Two of these face each other and grip one live bar of busbar trunking, each carrying 125 A at up to 690 V, in air that reaches about 60 °C. Measured from the bar's mid-plane and down from the finger's top, the finger bolts to a copper bar 5 mm thick and 25 mm wide, which ends at 31 mm, by M6 screws at 7 and 22 mm; the trunking bar, 6.35 mm thick, comes up to 51 mm when the plug is home, or to 41 mm at the earth pair, and a leaf spring backs the finger at 73 to 80 mm, so that the two together press their side of the trunking bar with 95 N. The insulating sleeve round them is 27 mm wide at its narrow end and 93 mm deep, the plug is pushed on and pulled off by hand, and 20,000 fingers are needed a year.

At 20,000 a year a stamping tool pays, and the finger becomes one bent strip of 25 x 2 mm. That gives 50 mm² and 2.5 A/mm² for 125 A. Silver plating keeps the contact resistance low.

The pair stands 4.6 mm apart, so a 6.35 mm bar opens each finger by 0.9 mm. It is made standing 0.4 mm further out than that gap, so the bar bends it by only 0.47 mm. Opened, it leans out and bears at the top of its flat, at 70 mm, which is 39 mm below the copper bar; over that length, 3Etδ/2L² gives roughly 115 MPa for a straight leaf. Soft copper would take a set, so I use hardened CuCr1Zr and leave about half of the contact force to the steel spring.

Stamped to the shape in which it sits against that spring, the finger would be pushed in, and the pair's gap would close by up to 0.8 mm. So the program draws it free, bent 0.6° further out at its first bend, 34 mm down, which is 0.4 mm at the top of the flat.

Against the spring, the strip bows out 3 mm at 50 mm down. Left straight, it would touch the bar's upper edge there; bowed, it touches only on the flat from 70 to 83 mm, in front of the spring. The last 7 mm flares out by 3.5 mm, so the pair's mouth is nearly 12 mm wide and finds the bar. The finger ends at 90 mm, inside the sleeve.

CAD program (CadQuery, mm):

```python
"""Plug finger, free, as it is stamped; its leaf spring presses it in to the gap. y = 0 is the middle of the bar, z = 0 the finger's top"""

import cadquery as cq

CLEAR = {3.5: 4, 5: 5.5, 6: 6.6, 8: 9, 10: 11}
BAR_W = 25
BAR_T = 5
PLUG_GAP = 4.6
PLUG_BOLTS = (7, 22)
PLUG_LAP = 31
PLUG_L = 90
PLUG_CREST = 50  # of the bow in finger and spring, below their top
PLUG_FINGER_T, PLUG_FINGER_BOW, PLUG_CONTACT, PLUG_FLARE = 2, 3, (70, 83), 3.5
PLUG_FINGER_SET = 0.4  # the free finger stands so much further out at the top of its flat than against its spring


def strip(points, width, thick, radius=None):
    """Bent sheet: the middle of its thickness runs through the points."""
    radius, ends = radius or thick, [cq.Vector(*p) for p in points]
    ways = [(b - a).normalized() for a, b in zip(ends, ends[1:])]
    sides = {1: [], -1: []}
    bends = []
    for point, a, b in zip(ends, [ways[0], *ways], [*ways, ways[-1]]):
        mitre, turn = cq.Vector(-a.y - b.y, a.x + b.x) * (thick / 2 / (1 + a.dot(b))), a.cross(b).z
        for side, edge in sides.items():
            at = point + mitre * side
            edge.append((at.x, at.y))
            if abs(turn) > 1e-9:
                bends.append(((0, at.x, at.y), radius + thick * (turn * side < 0)))

    sheet = (
        cq.Workplane("YZ")
        .polyline(sides[-1] + sides[1][::-1])
        .close()
        .extrude(width / 2, both=True)
    )
    for corner, r in bends:
        sheet = sheet.edges(cq.selectors.NearestToPointSelector(corner)).fillet(r)
    return sheet


root, tip = (BAR_T + PLUG_FINGER_T) / 2, (PLUG_GAP + PLUG_FINGER_T) / 2
bow = [(root, -PLUG_LAP - 1.5 * PLUG_FINGER_T), (root + PLUG_FINGER_BOW, -PLUG_CREST)]
seated = [*bow, *[(tip, -z) for z in PLUG_CONTACT], (tip + PLUG_FLARE, -PLUG_L)]
knee = bow[0][1]  # the set is bent in here
slope = PLUG_FINGER_SET / (knee + PLUG_CONTACT[0])
free = [(y + slope * (knee - z), z) for y, z in seated]
finger = strip([(root, 0), *free], BAR_W, PLUG_FINGER_T)
holes = (
    cq.Workplane("XZ")
    .pushPoints([(0, -z) for z in PLUG_BOLTS])
    .circle(CLEAR[6] / 2)
    .extrude(-2 * root)
)

result = finger.cut(holes)
```
